A robot's battery is kept on its plug by two rubber buffers that push on its back. The plastic hatch outside would creep under that steady force. Wanted: the piece behind the hatch that takes it. 150 a year.

Datum: middle of the hatch's lower edge, z up, in mm.
- Hatch: 224 wide, 107 high, corners R6. The piece lies flat against its inside and must not show.
- Four M4 screws pass through both into a steel frame, at x = ±101, z = 22 and 88.
- Buffers: 25 diameter with M6 threads, at x = ±62, z = 36, screwed on from outside.
- Force: up to 83 N in all, when the robot stands on its tail.
- A skirt's edge rises to z = 8 just inside the hatch.
- The hatch is lifted off by hand, so it should stay light.

The force enters at the buffers and leaves at the screws, 39 mm further out on each side. That is 42 N x 39 mm = 1.6 N m across the plate. In 3 mm aluminium, less the buffer hole, it makes about 12 MPa, so the plate bows by only about 0.5 mm in its middle and springs back. The plastic hatch carries the force only under the heads of the four M4 screws. The lower two take most of it, 42 N x 52 / 66 = 33 N each. On the 26 mm² between a 7.6 mm head and the hatch's 5 mm hole that is 1.3 MPa, too little to make the plastic creep noticeably.

A flat laser-cut blank is enough. Aluminium 5052-H32 keeps it under 180 g.

It takes the hatch's width of 224 mm and its R6 corners, so it stays hidden. Its lower edge starts 10 mm above the hatch's, which clears the skirt by 2 mm. The height is therefore 97 mm.

The four screw holes are 4.5 mm for M4, in line with those of the hatch. Two 6.6 mm holes take the buffers' M6 screws, so hatch, plate and buffers come off as one unit.

The model, in CadQuery:

```python
"""Battery retainer. It backs the hatch, and presses the battery home with two buffers.

It is drawn lying flat: y is the height over the hatch's lower edge, and z = 0 is the face toward the battery.
The heights in the constants are over the floor, where the hatch's lower edge is at LOWER_Z.
"""

import cadquery as cq

LOWER_Z = 62
HATCH_WIDTH = 224
HATCH_TOP = 169
HATCH_CORNER = 6
HATCH_SCREWS = [(x, z) for x in (-101, 101) for z in (84, 150)]
CLEAR = {3: 3.4, 4: 4.5, 5: 5.5, 6: 6.6, 8: 9}
HEAVY_SHEET = 3
RETAINER_Z = 72
RETAINER_BUFFERS = [(-62, 98), (62, 98)]


def hatch_holes(d):
    """Cutters for the round holes, through the sheet."""
    pattern = cq.Workplane("XY")
    for size, places in ((d, HATCH_SCREWS), (CLEAR[6], RETAINER_BUFFERS)):
        pattern = pattern.pushPoints([(x, z - LOWER_Z) for x, z in places]).circle(size / 2).extrude(HEAVY_SHEET)
    return pattern


retainer = (
    cq.Workplane("XY")
    .center(0, (HATCH_TOP + RETAINER_Z) / 2 - LOWER_Z)
    .rect(HATCH_WIDTH, HATCH_TOP - RETAINER_Z)
    .extrude(HEAVY_SHEET)
    .edges("|Z")
    .fillet(HATCH_CORNER)
    .cut(hatch_holes(CLEAR[4]))
)

result = retainer
```
